The exciter of our alternator is a small ten-pole generator turned inside out: its field stands still and its armature turns within it at 1,500 rpm. This job is the iron core of the field.

The armature is 307 mm across and 80 mm long, with 30 slots, and needs a 1.5 mm air gap. Each pole gets a coil of 200 turns carrying 4 A, wound in place wire by wire.

The core is held at one end face by four posts of the alternator's end wall, with M12 threads 28 mm deep on a 440 mm circle. Lips on these posts, bored to 470.05 mm and 6 mm long, centre it. Cooling air flows past the outside.

Sixty a year, with no money for a press tool.

The armature's 30 slots ripple the flux at 30 x 25 = 750 Hz, which would heat solid iron. The core is therefore a stack of 160 varnished sheets of 0.5 mm electrical steel. Laser cutting needs no die. The stack is pressed and welded, and its outside is then skimmed to 470 mm to enter the lips with 0.05 mm of play.

The bore is 310 mm, the armature plus its gap. Ten slots, 36 mm wide and 33 mm deep, part the poles. Each takes two coil sides, 400 wires, so 1,188 / 400 = 3.0 mm² a wire. If half of that is copper, 4 A gives 2.7 A/mm². The slot mouth is 24 mm wide: wire goes in, and a 6 mm tip on each side holds it there.

Behind the slots lies a 40 mm ring, more than half of the 66 mm tooth whose flux it shares. Two of the four 13.5 mm bolt holes fall behind slots and leave 26 mm there, so full excitation is to be tested.

The model, in OpenSCAD:

```openscad
// Exciter field core.

$fn = 360;

EXCITER_X = [-1790, -1710];
EXCITER_D = 470;
EXCITER_BORE = 310;
EXCITER_POLES = 10;
FIELD_SLOT_R = [162, 195];
FIELD_SLOT_WIDE = 36;
FIELD_SLOT_MOUTH = 24;
EXCITER_BOLTS = 4;
EXCITER_BOLT_CIRCLE = 440;
EXCITER_BOLT_START = 22.5;
EXCITER_BOLT_CLEAR = 13.5;  // M12

function span(limits) = limits[1] - limits[0];
function middle(limits) = (limits[0] + limits[1]) / 2;

// Copies of the children on a circle, the first at the angle start.
module polar_row(radius, count, start = 0) {
    for (k = [0 : count - 1])
        rotate(start + k * 360 / count)
            translate([radius, 0])
                children();
}

// The wires are fed in by a narrow mouth at the radius face; the tips of the teeth keep them in.
module half_closed_slots(count, radii, wide, face, mouth) {
    polar_row(middle(radii), count)
        square([span(radii), wide], center = true);
    polar_row(face, count)
        square([span(radii), mouth], center = true);
}

// The profile has y and z, and is extruded toward +x.
rotate([90, 0, 90])
    linear_extrude(span(EXCITER_X))
        difference() {
            circle(d = EXCITER_D);
            circle(d = EXCITER_BORE);
            half_closed_slots(EXCITER_POLES, FIELD_SLOT_R, FIELD_SLOT_WIDE, EXCITER_BORE / 2, FIELD_SLOT_MOUTH);
            polar_row(EXCITER_BOLT_CIRCLE / 2, EXCITER_BOLTS, EXCITER_BOLT_START)
                circle(d = EXCITER_BOLT_CLEAR);
        }
```
